- Joins the brush roller of a robot vacuum to its drive, and lets the owner take the roller out without tools.
- Datum: roller's axis, z 0 at the end face of the roller's core, z outward; mm.
- Core: 20 across, with a 9 × 9 bore. Four grooves between radius 7 and the surface hold loose blades and bristle strips that must not slide out.
- Drive: a 5.6 square peg with slightly tapered sides and corners rounded to 0.6 reaches in from z 2 to z −3. The roller slips on to it with 5.5 of sideways movement.
- Bearing: its fixed flange stands at z 3 and must not be touched.
- Torque: 0.05 N m running, 0.2 N m in a jam.
- Hair winds toward the roller's ends.
- 30,000 a year.

The cap is glued into the core for good, and the peg is the joint that opens. That calls for a close fit on one side and a loose one on the other, both square, so torque passes without screws or pins.

- A spigot 8.94 mm square goes 10 mm into the 9 mm bore. The glue only has to hold it in, because the square carries the torque.
- The socket is 5.9 mm wide at its mouth, about 0.15 mm of room on each side of the peg, so that the roller finds it by feel. Peg and socket overlap by 4.6 mm, less than the 5.5 mm available to slip the roller off.
- In a jam the peg's rounded corners bear about 2 mm from the middle of the socket's sides. Each presses with about 200 / (4 × 2) = 25 N, which ABS takes.
- A flange 26 mm across and 1.6 mm thick covers the ends of all four grooves and holds up hair on its way to the bearing. It clears the bearing's flange by 1.4 mm.

The mould parts on the flange, and the socket runs right through.

CAD program (FreeCAD, mm):

```python
"""Drive cap."""

import FreeCAD as App
import Part
from FreeCAD import Vector
from math import pi, radians, tan

DRAFT = 0.6
CAP_T = 1.6


def outline(half, z, r):
    """A square wire at height z with corners of radius r."""
    c = half - r
    arcs = []
    for i, (x, y) in enumerate([(c, c), (-c, c), (-c, -c), (c, -c)]):
        circle = Part.Circle(Vector(x, y, z), Vector(0, 0, 1), r)
        arcs.append(Part.ArcOfCircle(circle, i * pi / 2, (i + 1) * pi / 2))
    edges = []
    for arc, following in zip(arcs, arcs[1:] + arcs[:1]):
        edges.append(arc.toShape())
        edges.append(Part.LineSegment(arc.EndPoint, following.StartPoint).toShape())
    return Part.Wire(edges)


def block(half, z0, z1, r, draft=DRAFT):
    """A square block that has its full size at z0 and narrows toward z1."""
    inset = abs(z1 - z0) * tan(radians(draft))
    return Part.makeLoft([outline(half, z0, r), outline(half - inset, z1, r - inset)], True, True)


SQUARE = 5.6
CORE_BORE = 9  # square


def roller_cap():
    half = CORE_BORE / 2 - 0.03
    disc = Part.makeCylinder(26 / 2, CAP_T)
    return disc.fuse(block(half, 0, -10, 2)).removeSplitter()


def make_drive_cap():
    half = SQUARE / 2 + 0.15
    return roller_cap().cut(block(half, CAP_T, -11, 0.5)).removeSplitter()


result = make_drive_cap()
Part.show(result)
```
